Each end of a large compression spring needs a seat that passes its force to the tip of an M16 bolt on the spring's axis. The spring carries most of the weight of a part that rises and falls all day.

The spring is 94 mm outside, of 8 mm wire, with ground ends. It works between 147 mm long, at 1.3 kN, and 246 mm, at 0.75 kN. The bolt's tip stands 15 mm inside the spring's end, measured from the plane on which the spring rests. As that part rises, the bolts go out of line by up to 2.5°, and the upper one's tip moves up to 11 mm sideways.

If a coil breaks, the spring must stay where it is. Nothing else holds the seat. It lives in slurry, dust and damp, and nobody will grease it. The two seats of a spring are identical; that makes 3,000 a year.

Acetal doesn't rust onto the bolt or the spring and needs no grease. At 3,000 a year it is turned from sawn bar, without a mould.

A flange 94 mm across and 12 mm thick takes the spring's ground end. From it a spigot reaches 30 mm into the coils. It is 77 mm across for the first 8 mm, 0.5 mm clear of the wire all round, then tapers to 70 mm so that the spring finds its way on. Two such spigots take up 60 of the shortest 147 mm. They keep the end coils in line if one breaks.

The bolt's tip stands in a blind bore, 16.5 mm wide and 27 mm deep, with a flat floor. The small play, 0.5 mm over 26 mm of straight bore, lets the seat tilt by 1.1° on its bolt; the spring's coils bend for the rest. The bolt's end is chamfered to the thread's root and bears on about 13.5 mm, so the pressure is 1,300/143 = 9.1 MPa, low enough for steady load on acetal, and 15 mm of solid plastic lies behind it. A 1 mm chamfer leads the bolt in.

The model, in FreeCAD:

```python
"""Spring seat. The spring bears on z = 0. The spigot keeps it in place, even with a broken coil; a bolt's tip stands in the bore."""

import FreeCAD as App
import Part
from FreeCAD import Vector

RELIEF_D = 94
SEAT_T, SEAT_SPIGOT, SEAT_BORE = 12, (77, 70, 8, 30), (16.5, 27)  # spigot: root, tip, straight part, length; bore: across, deep


def turned(corners):
    """A section (radius, z) turned about z."""
    points = [Vector(r, 0, z) for r, z in corners]
    section = Part.Face(Part.makePolygon(points + points[:1]))
    return section.revolve(Vector(0, 0, 0), Vector(0, 0, 1), 360)


(root, tip, straight, length), (bore, depth), rim = SEAT_SPIGOT, SEAT_BORE, RELIEF_D / 2
seat = turned([(0, depth - SEAT_T), (bore / 2, depth - SEAT_T), (bore / 2, 1 - SEAT_T), (bore / 2 + 1, -SEAT_T), (rim - 1, -SEAT_T), (rim, 1 - SEAT_T), (rim, 0),
               (root / 2, 0), (root / 2, straight), (tip / 2, length), (0, length)])

result = seat
Part.show(result)
```
